Grippers bolt to this part at the end of a robot's wrist, to ISO 9409-1-80-6-M8: a 100 mm face with a 50 mm recess, six M8 threads on an 80 mm circle and an 8 mm pin hole on the same circle. It is driven by a reducer's output disc, 89.96 mm in diameter, with twelve M6 threads on a 64 mm circle, and the tool face must lie 14 mm outward from that disc's face. The reducer's fixed front stands 8 mm back from the disc's face. A swung load bends the joint with 460 N m, and the drive turns it with up to 390 N m. Grease behind must stay in, yet be drainable here, and water must stay out. Yearly number: 300.

Within 14 mm, two rings of screws, a recess and a drain must fit without a leak. That leaves thin webs, so the steel is 42CrMo4, turned and then drilled.

The M6 heads are sunk 6.5 mm, and 7.5 mm of steel remains under them. Bending adds 4 × 460 / (12 × 0.064) = 2.4 kN to a screw, against some 15 kN of preload. The M6 circle is turned 15° from the M8 threads and the pin hole, which leaves 2.8 mm between neighbouring holes.

The M8 threads are blind, 9.5 mm deep, and their drillings, 12 mm deep, stop 2 mm short of the back. They must be finished with a flat-bottomed drill or an end mill: the point of an ordinary 118° drill is 3.4 / tan 59° = 2.0 mm long and would come through. An M10 × 1 thread in the centre takes the drain plug. The M6 holes go right through, so the back is bolted to the output disc on anaerobic flange sealant, which keeps the grease in and water out. A 3 mm rim at the back centres the part on the output disc and stays 5 mm clear of the reducer's fixed front.

The model, in build123d:

```python
"""Tool flange. Its tool face looks down, at z = -165, and the output disc's face is at z = -151; the origin lies above the part, on the wrist's tilting axis."""

from dataclasses import dataclass
from functools import cache
from math import atan2, copysign, cos, degrees, pi, radians, sin, tan
from build123d import *

PITCH = {3: 0.5, 4: 0.7, 5: 0.8, 6: 1, 8: 1.25, 10: 1.5, 12: 1.75, 16: 2, 20: 2.5}  # ISO 261
CLEARANCE = {3: 3.4, 4: 4.5, 5: 5.5, 6: 6.6, 8: 9, 10: 11, 12: 13.5, 16: 17.5, 20: 22}  # ISO 273
CAP_HEAD = {3: (5.5, 2.5), 4: (7, 3), 5: (8.5, 4), 6: (10, 5), 8: (13, 6), 10: (16, 8), 12: (18, 10), 16: (24, 14), 20: (30, 17)}  # ISO 4762: head, key
PLAY = 0.04  # a spigot is this much under its bore
SNUG = 0.01  # a journal is this much over its size, and a seat for a bearing or key this much under
CUT = Mode.SUBTRACT
ALONG = {"X": Vector(1, 0, 0), "Y": Vector(0, 1, 0), "Z": Vector(0, 0, 1)}
CENTRE = (0, 0)


def plane(axis, level):
    """The sketch plane square to an axis. Its coordinates are y, z for X; x, z for Y; x, y for Z."""
    return {"X": Plane.YZ.offset(level), "Y": Plane.XZ.offset(-level), "Z": Plane.XY.offset(level)}[axis]


def spot(axis, at, level):
    return plane(axis, level).from_local_coords((*at, 0))


def polar(radius, angle, at=CENTRE):
    return at[0] + radius * cos(radians(angle)), at[1] + radius * sin(radians(angle))


def circle_of(count, diameter, start=0, at=CENTRE):
    return [polar(diameter / 2, start + 360 * k / count, at) for k in range(count)]


def stand(axis, at, level, way=1, turn=0):
    """The place of a round part: its z along the axis (way -1: against it), its x at the angle turn."""
    return Location(Plane(spot(axis, at, level), spot(axis, polar(1, turn), 0), ALONG[axis] * way))


def outline(corners, inset=0):
    """A sketch through corners (u, v) or (u, v, radius), anticlockwise; inset moves all its sides inward."""
    points, runs = [Vector(*c[:2]) for c in corners], []
    for k, (corner, point) in enumerate(zip(corners, points)):
        come, go = (point - points[k - 1]).normalized(), (points[(k + 1) % len(points)] - point).normalized()
        bend = atan2(come.cross(go).Z, come.dot(go))
        inward = ALONG["Z"].cross(come + go).normalized()
        point += inward * (inset / cos(bend / 2))
        if len(corner) > 2 and corner[2]:
            radius = copysign(corner[2], bend) - inset
            leg = radius * tan(bend / 2)
            runs.append([point - come * leg, point + inward * (radius / cos(bend / 2) - radius), point + go * leg])
        else:
            runs.append([point])
    return joined(runs)


def joined(runs):
    edges = []
    for run, after in zip(runs, runs[1:] + runs[:1]):
        if len(run) == 3:
            edges.append(Edge.make_three_point_arc(*run))
        if (after[0] - run[-1]).length > 1e-6:
            edges.append(Edge.make_line(run[-1], after[0]))
    return Face(Wire(edges))


def disc(diameter, at=CENTRE):
    return Face(Wire.make_circle(diameter / 2, Plane((*at, 0))))


def prism(sketches, axis, start, end, mode=Mode.ADD):
    """Extrudes one sketch or several between two levels."""
    sketches = sketches if isinstance(sketches, list) else [sketches]
    extrude([plane(axis, start) * sketch for sketch in sketches], abs(end - start), ALONG[axis] * copysign(1, end - start), mode=mode)


def turned(profile, axis="Z", spots=(CENTRE,), mode=Mode.ADD):
    """Revolves corners (radius, level) or (radius, level, fillet) about the axis, at each spot."""
    half = Plane.XZ * outline(profile)
    add([stand(axis, at, 0, turn=90) * Solid.revolve(half, 360, Axis.Z) for at in spots], mode=mode)


def sleeve(bore, outside, start, end, edge=0):
    """The profile of a ring, or of a rod if bore is 0, with chamfers of that size."""
    a, b, (start, end) = bore / 2, outside / 2, sorted((start, end))
    rim = [(b - edge, start), (b, start + edge), (b, end - edge), (b - edge, end)] if edge else [(b, start), (b, end)]
    return rim + ([(a + edge, end), (a, end - edge), (a, start + edge), (a + edge, start)] if a and edge else [(a, end), (a, start)])


@dataclass
class Bore:
    """A round seat with a lead-in chamfer at its mouth."""
    axis: str
    at: tuple
    d: float
    mouth: float
    floor: float
    lead: float = 0.5

    def cut(self):
        r, way = self.d / 2, copysign(1, self.floor - self.mouth)
        rim = [(r + self.lead, self.mouth), (r, self.mouth + way * self.lead)] if self.lead else [(r, self.mouth)]
        turned([(0, self.mouth), *rim, (r, self.floor), (0, self.floor)], self.axis, [self.at], CUT)


@dataclass
class Holes:
    """A pattern of holes: drilled, reamed, flat (a counterbore), tapped (through) or blind (tapped, and drilled two pitches deeper)."""
    axis: str
    spots: list
    d: float
    mouth: float
    floor: float
    kind: str = "drilled"
    fine: float = 0

    @property
    def pitch(self):
        return self.fine or PITCH[self.d]

    @property
    def core(self):
        return round(self.d - self.pitch + 0.01, 1)

    @property
    def bottom(self):
        return self.floor + (copysign(2 * self.pitch, self.floor - self.mouth) if self.kind == "blind" else 0)

    @property
    def threads(self):
        return [{"male": False, "d": self.d, "pitch": self.pitch, "from": spot(self.axis, at, self.mouth), "to": spot(self.axis, at, self.floor)} for at in self.spots]

    def cut(self):
        run_out = [(self.core / 2, self.floor), (self.core / 2, self.bottom)] if self.kind == "blind" else []
        turned([(0, self.mouth), (self.d / 2, self.mouth), (self.d / 2, self.floor), *run_out, (0, self.bottom)], self.axis, self.spots, CUT)


@dataclass
class Bolts:
    """A pattern of ISO 4762 screws: their heads bear at the level seat, and the tapped piece begins at the level face."""
    name: str
    d: int
    length: int
    axis: str
    seat: float
    face: float
    spots: list

    @property
    def way(self):
        return copysign(1, self.face - self.seat)

    @property
    def copies(self):
        return copies(self.name, len(self.spots))

    def clear(self, mouth=None, floor=None):
        return Holes(self.axis, self.spots, CLEARANCE[self.d], self.seat if mouth is None else mouth, self.face if floor is None else floor)

    def sunk(self, mouth, d=None):
        return Holes(self.axis, self.spots, d or CAP_HEAD[self.d][0] + 1, mouth, self.seat, "flat")

    def faced(self):
        """Clearance holes through a cast flange, spot-faced 1 deep."""
        return self.sunk(self.seat - self.way * 1.5), self.clear()

    def tapped(self, through=None):
        if through is not None:
            return Holes(self.axis, self.spots, self.d, self.face, through, "tapped")
        return Holes(self.axis, self.spots, self.d, self.face, self.seat + self.way * (self.length + 2 * PITCH[self.d]), "blind")

    def placed(self, link):
        return [link * stand(self.axis, at, self.seat, -self.way) * make_cap_screw(self.d, self.length) for at in self.spots]


@dataclass
class Dowels:
    """Pins across the joint face at that level, half their length in each piece. The last is a diamond pin, its head that way along the axis:
    it only clocks the joint, about an ISO 2338 pin or, if it stands alone, about the joint's pilot."""
    name: str
    d: int
    length: int
    axis: str
    face: float
    spots: list
    head: int
    pilot: tuple = CENTRE

    @property
    def round_spots(self):
        return self.spots[:-1]

    @property
    def diamond_length(self):
        """The floors of its two holes shut it in, with 0.5 of room at each end."""
        return self.length + 1

    @property
    def diamond_name(self):
        return self.name.replace("dowel", "diamond pin") if self.round_spots else self.name

    @property
    def copies(self):
        return copies(self.name, len(self.round_spots)) + copies(self.diamond_name, 1)

    def holes(self, way, mouth=None):
        return Holes(self.axis, self.spots, self.d, self.face if mouth is None else mouth, self.face + way * (self.length / 2 + 1), "reamed")

    def placed(self, link):
        return [link * stand(self.axis, at, self.face - self.length / 2) * make_ring(0, self.d, self.length, self.d / 10) for at in self.round_spots]

    def diamond(self, link):
        (u0, v0), (u, v) = [self.pilot, *self.spots][-2:]
        return link * stand(self.axis, (u, v), self.face, self.head, degrees(atan2(v - v0, u - u0))) * make_diamond_pin(self.d, self.diamond_length)


def machine(*features):
    for feature in features:
        feature.cut()


def copies(name, count):
    return [f"{name}-{k + 1}" for k in range(count)]


FLANGE_DROP = 165
FLANGE_SEAL = (90, 105, 7)
FLANGE_SCREWS = Bolts("Tool flange screw", 6, 16, "Z", -158.5, -151, circle_of(12, 64, 15))
TOOL_D, TOOL_RECESS = 100, Bore("Z", CENTRE, 50, -FLANGE_DROP, 6 - FLANGE_DROP)  # ISO 9409-1-80-6-M8
TOOL_SCREWS = Bolts("Gripper screw", 8, 20, "Z", -FLANGE_DROP - 12, -FLANGE_DROP, circle_of(6, 80, 30))
TOOL_DOWEL = Dowels("Gripper dowel", 8, 14, "Z", -FLANGE_DROP, [(40, 0)], 1)
FLANGE_DRAIN = Holes("Z", [CENTRE], 10, TOOL_RECESS.floor, FLANGE_SCREWS.face, "tapped", 1)
FLANGE_HOLES = [FLANGE_SCREWS.sunk(-FLANGE_DROP), FLANGE_SCREWS.clear(), Holes("Z", TOOL_SCREWS.spots, 8, -FLANGE_DROP, 9.5 - FLANGE_DROP, "blind"), TOOL_DOWEL.holes(1), FLANGE_DRAIN]


def stepped(steps, bore=0, edge=0.5):
    """The profile of a shaft: its start, then (diameter, up to) for each step, with chamfered ends."""
    levels = [steps[0], *(level for _, level in steps[1:])]
    side = [(d / 2, z) for (d, end), start in zip(steps[1:], levels) for z in (start, end)]
    (r0, z0), (r1, z1) = side[0], side[-1]
    return [(bore / 2, z0), (r0 - edge, z0), (r0, z0 + edge), *side[1:-1], (r1, z1 - edge), (r1 - edge, z1), (bore / 2, z1)]


FLANGE_RIM, FLANGE_PILOT = FLANGE_SCREWS.face + 3, FLANGE_SEAL[0] / 2
TOOL_FLANGE = [(FLANGE_DRAIN.core / 2, -FLANGE_DROP), (TOOL_D / 2 - 1, -FLANGE_DROP), (TOOL_D / 2, 1 - FLANGE_DROP), (TOOL_D / 2, FLANGE_RIM), (FLANGE_PILOT + 0.5, FLANGE_RIM),
               (FLANGE_PILOT, FLANGE_RIM - 0.5), (FLANGE_PILOT, FLANGE_SCREWS.face), (FLANGE_DRAIN.core / 2, FLANGE_SCREWS.face)]


def ring_with_holes(profile, *holes, axis="Z"):
    with BuildPart() as ring:
        turned(profile, axis)
        machine(*holes)
    return ring.part


@cache
def make_ring(bore, outside, length, edge=0):
    return ring_with_holes(sleeve(bore, outside, 0, length, edge))


def hexagon(across):
    return outline(circle_of(6, across / cos(pi / 6)))


@cache
def make_cap_screw(d, length):
    head, key = CAP_HEAD[d]
    with BuildPart() as screw:
        turned(stepped([-length, (d, 0), (head, d)], edge=min(0.1 * d, 0.6)))
        prism(hexagon(key), "Z", 0.45 * d, d, CUT)
    return screw.part


@cache
def make_diamond_pin(d, length):
    """A round p6 shank below z = 0, and a head that bears on two lands, so that its hole may lie 0.1 off along x"""
    land, flank = d / 10, 0.35 * d
    head = outline([(flank, 0), (land, d / 2), (-land, d / 2), (-flank, 0), (-land, -d / 2), (land, -d / 2)])
    with BuildPart() as pin:
        turned(stepped([-length / 2, (d + 2 * SNUG, 0), (d - PLAY, length / 2)], edge=d / 10))
        prism(disc(2 * d) - head, "Z", 0, length / 2, CUT)
    return pin.part


result = ring_with_holes(TOOL_FLANGE, TOOL_RECESS, *FLANGE_HOLES)
```
